This part shuts a 686 ball bearing, 13 mm outside, into the front wall of a printed screw housing, and holds it when the lead screw pushes forward: up to 115 N at the drive's normal limit and 268 N at the motor's peak. With the screw's axis as datum, the wall has a recess 1.6 mm deep and 27.4 mm wide, from 8 mm below the axis to the wall's top, which slopes from 9.5 mm above it in the middle to 5 mm at the sides, and the recess's floor is level with the bearing's face; two 1.7 mm pilot holes lie 10.2 mm to each side and 2 mm below the axis. A 9 mm sleeve turns in the middle, the bearing's inner ring is 8.2 mm across and must not be touched, and dry indoor use calls for 40 a year.

Thrust in a thin plate decides the material. At 268 N each screw takes at least 134 N, and the bearing's rim loads the plate about 4.3 mm inside the screws. That is 576 N mm on the section through the bore, 6.7 by 1.5 mm, or at least 229 MPa. A printed plate would break. Aluminium 6061-T6 yields near 276 MPa, so the margin at the motor's peak is thin and has to be tested. At the normal limit the stress is less than half.

The plate is laser-cut from 1.5 mm sheet, which sits 0.1 mm below the wall's face. Its 10.6 mm hole laps the outer ring by 1.2 mm and clears the turning sleeve by 0.8 mm.

Two holes are countersunk for 2 mm tapping screws, so that nothing stands out in front. The sloped top follows the housing's raised boss. The plate is 27 mm wide and drops into the recess with 0.2 mm at each side.

The part in CadQuery (millimetres):

```python
"""Bearing retainer. The screw's axis lies along y at x = 0, z = 15, with +y forward and z up; the wall's face is at y = 222."""

import cadquery as cq

SIDES = (-1, 1)
M2_CLEAR = 2.4
AXIS_Z = 15
BEARING_D = 13
BEARING_LEDGE = 1.2
RETAINER_T, RETAINER_RECESS, RETAINER_HALF, RETAINER_FOOT = 1.5, 1.6, 13.5, 7.2  # a metal plate let into the front wall shuts the bearing in, and takes the screw's forward thrust
RETAINER_SCREW_X = 10.2
RETAINER_SCREW_Z = 13
RETAINER_SINK = 4.2
HOUSING_FRONT = 222
HOUSING_H = 20
BOSS_TOP, BOSS_FLAT, BOSS_FOOT = 24.5, 4.8, 11.5
SLEEVE_Y = HOUSING_FRONT - RETAINER_RECESS
RETAINER_Y = SLEEVE_Y + RETAINER_T
RETAINER_SCREWS = [(s * RETAINER_SCREW_X, RETAINER_SCREW_Z) for s in SIDES]


def across(y):
    """The plane square to the screw's axis at y; what is sketched on it is extruded backward, toward -y."""
    return cq.Workplane("XZ", origin=(0, y, 0))


def mirrored(half):
    """A symmetric outline from its right half."""
    return [*half, *((-x, z) for x, z in reversed(half))]


retainer = (
    across(RETAINER_Y)
    .polyline(mirrored([(RETAINER_HALF, RETAINER_FOOT), (RETAINER_HALF, HOUSING_H), (BOSS_FOOT, HOUSING_H), (BOSS_FLAT, BOSS_TOP)]))
    .close()
    .moveTo(0, AXIS_Z)
    .circle(BEARING_D / 2 - BEARING_LEDGE)
    .extrude(RETAINER_T)
    .copyWorkplane(cq.Workplane("ZX", origin=(0, RETAINER_Y, 0)))
    .pushPoints([(z, x) for x, z in RETAINER_SCREWS])
    .cskHole(M2_CLEAR, RETAINER_SINK, 90)
)

result = retainer
```
